This part closes the top of a busway housing, holds a stack of conductors down and carries their heat away. Heights are from the stack's top face, y from mid-length.

- Below: a bare earth bar 55 wide, to be in electrical contact all along.
- Beside: two walls 59 apart, with 6 mm rivet holes at y ±80 and ±240, height 12.5, drilled and reamed through wall and part together while a press holds the stack, and M10 hanger holes at y ±230, height 35.5.
- M6 button heads (10.5 across, on 14 mm washers 1.5 thick) stand on the walls' inner faces at y ±283, height 37.5.
- Above: wall flanges at height 48.5; the part must not reach them.
- Housing ends at y ±300; sealant needs about 2 mm there.
- A 2 mm sealing cord runs along each lower edge.
- Water drains through 5 mm wall holes, height 7.1: right wall y -257, left wall y +257.
- A fault pushes up with 22 kN, spread evenly.
- 2,000 a year.

A U with its floor on the stack presses the bar, spreads heat into two legs and gives the walls something to be riveted to. It is one constant section, so I extrude it in 6063-T6 and saw it to 596, which leaves 2 mm at each end for sealant.

The floor sets the strength. 22,000 / 596 = 37 N per mm over a 56 mm span gives 97 MPa at 4 mm thickness, against a yield of 170; 3 mm would be at yield. The legs are 3 mm, with 2.5 mm haunches behind the cord grooves. Each groove is 1.6 deep, so it squeezes the cord by a fifth.

The legs end at 47, which leaves 1.5 under the flanges for scatter in the stack. Holes of 12 pass the screw heads, and a seat 16 wide and 1.8 deep behind each clears its washer. The drains start 0.6 above the floor. The part is powder coated, with the underside masked for the earth contact.

The model, in build123d:

```python
"""Top cover."""

from build123d import *

HOUSING_L = 600
LEG_T = 3  # of the covers
FLOOR_T = 4  # of the covers
COVER_H = 47  # as extruded: the legs end 1.5 short of the lips, so the covers find their height on the pressed stack
HAUNCH_R = 2.5  # between floor and leg, behind the seal's groove
PROFILE_R = 0.5  # corners of the extrusions
HANGER_D = 11  # ISO 273 clearance for an M10 hanger bolt
HANGER_SPAN = 460
HANGER_Z = 49  # from the housing's middle, like all holes; low enough for an ISO 7089 washer and a socket under the flange
RIVET_HOLE = 6  # reamed through web and leg together while the press holds the stack, so that the covers can't slip back
RIVET_COUNT = 4  # in a top row
RIVET_PITCH = 160
RIVET_Z = 26
DRAIN_D = 5  # one through each wall of the top trough, at opposite ends
DRAIN_AT = 257  # from the middle of the length
DRAIN_SILL = 0.6  # over the trough's floor, and clear of the seam seal
LIVE_COUNT = 4  # three phases and a full neutral
BAR_W = 55
BAR_T = 5
EARTH_T = 3  # 60% of a phase's section; the earth bar lies bare on the top cover's unpainted floor
TURN_T = 0.125  # a turn of class B polyester film, or a half-lapped pass of tape
FILM_TURNS = 4  # of a live bar's sleeve
EDGE_ROOM = 1.5  # between the insulated bars and each web
GROOVE_W = 2.8
GROOVE_DEPTH = 1.6  # squeezes the cord by a fifth
GROOVE_R = 0.4
GROOVE_Z = 2.4  # from the cover's face on the stack; the cord's ends meet the sealant
END_GAP = 2  # covers and webs end short of the blocks, and sealant fills the gap
BLOCK_L = 34  # of the end blocks, which the M6 button-head screws hold to the walls' outer faces, flush with the housing's ends
BLOCK_ROWS = 102  # tapped right through: block screw from inside, joint cover from outside
HEAD_HOLE = 12  # in the cover's leg, open over the whole head of a block screw
WASHER_SEAT_D, WASHER_SEAT_DEPTH = 16, 1.8  # behind it, for the conical washer that bears on the web
SCREW_HOLE = 6.6  # ISO 273
FILM_T = FILM_TURNS * TURN_T
STACK_PITCH = BAR_T + 2 * FILM_T
STACK_H = LIVE_COUNT * STACK_PITCH + EARTH_T
ROOM_W = BAR_W + 2 * (FILM_T + EDGE_ROOM)
COVER_L = HOUSING_L - 2 * END_GAP
TROUGH_W = ROOM_W - 2 * LEG_T
DRAIN_Z = (STACK_H + DRAIN_D) / 2 + FLOOR_T + DRAIN_SILL
BLOCK_REACH = HOUSING_L - BLOCK_L
RIVET_YS = [(k - (RIVET_COUNT - 1) / 2) * RIVET_PITCH for k in range(RIVET_COUNT)]
HEAD_HOLES, SHANK_HOLES = ([(end * BLOCK_REACH / 2, BLOCK_ROWS / 2, d) for end in (-1, 1)] for d in (HEAD_HOLE, SCREW_HOLE))
HANGER_HOLES = [(end * HANGER_SPAN / 2, HANGER_Z, HANGER_D) for end in (-1, 1)]
TOP_RIVET_HOLES = [(y, RIVET_Z, RIVET_HOLE) for y in RIVET_YS]
DRAIN_HOLES = [(-DRAIN_AT, DRAIN_Z, DRAIN_D)]
TOP_HOLES = TOP_RIVET_HOLES + HEAD_HOLES + HANGER_HOLES + DRAIN_HOLES


def cover_profile():
    """The floor presses the stack on z = 0, and has a groove in each edge for a seam seal."""
    with BuildSketch(Plane.XZ) as profile:
        Rectangle(ROOM_W, COVER_H, align=(Align.CENTER, Align.MIN))
        with Locations((0, FLOOR_T)):
            RectangleRounded(TROUGH_W, COVER_H, HAUNCH_R, align=(Align.CENTER, Align.MIN), mode=Mode.SUBTRACT)
        rows = profile.vertices().group_by(Axis.Y)
        fillet(rows[0] + rows[-1], PROFILE_R)
        with Locations((-ROOM_W / 2, GROOVE_Z), (ROOM_W / 2, GROOVE_Z)):
            Rectangle(2 * GROOVE_DEPTH, GROOVE_W, mode=Mode.SUBTRACT)
        fillet(profile.vertices(Select.LAST), GROOVE_R)
    return profile.sketch


holes = TOP_HOLES

profile = cover_profile()
with BuildPart() as trough:
    extrude(profile, amount=COVER_L / 2, both=True)
    for side in (1, -1):
        leg = Plane((side * ROOM_W / 2, 0, -STACK_H / 2), x_dir=(0, side, 0), z_dir=(side, 0, 0))
        for y, z, d in holes:
            with Locations(leg * Pos(y, z)):
                Hole(d / 2, LEG_T + HAUNCH_R)
        with Locations([leg * Pos(y, z) for y, z, _ in HEAD_HOLES]):
            Hole(WASHER_SEAT_D / 2, WASHER_SEAT_DEPTH)

result = trough.part
```
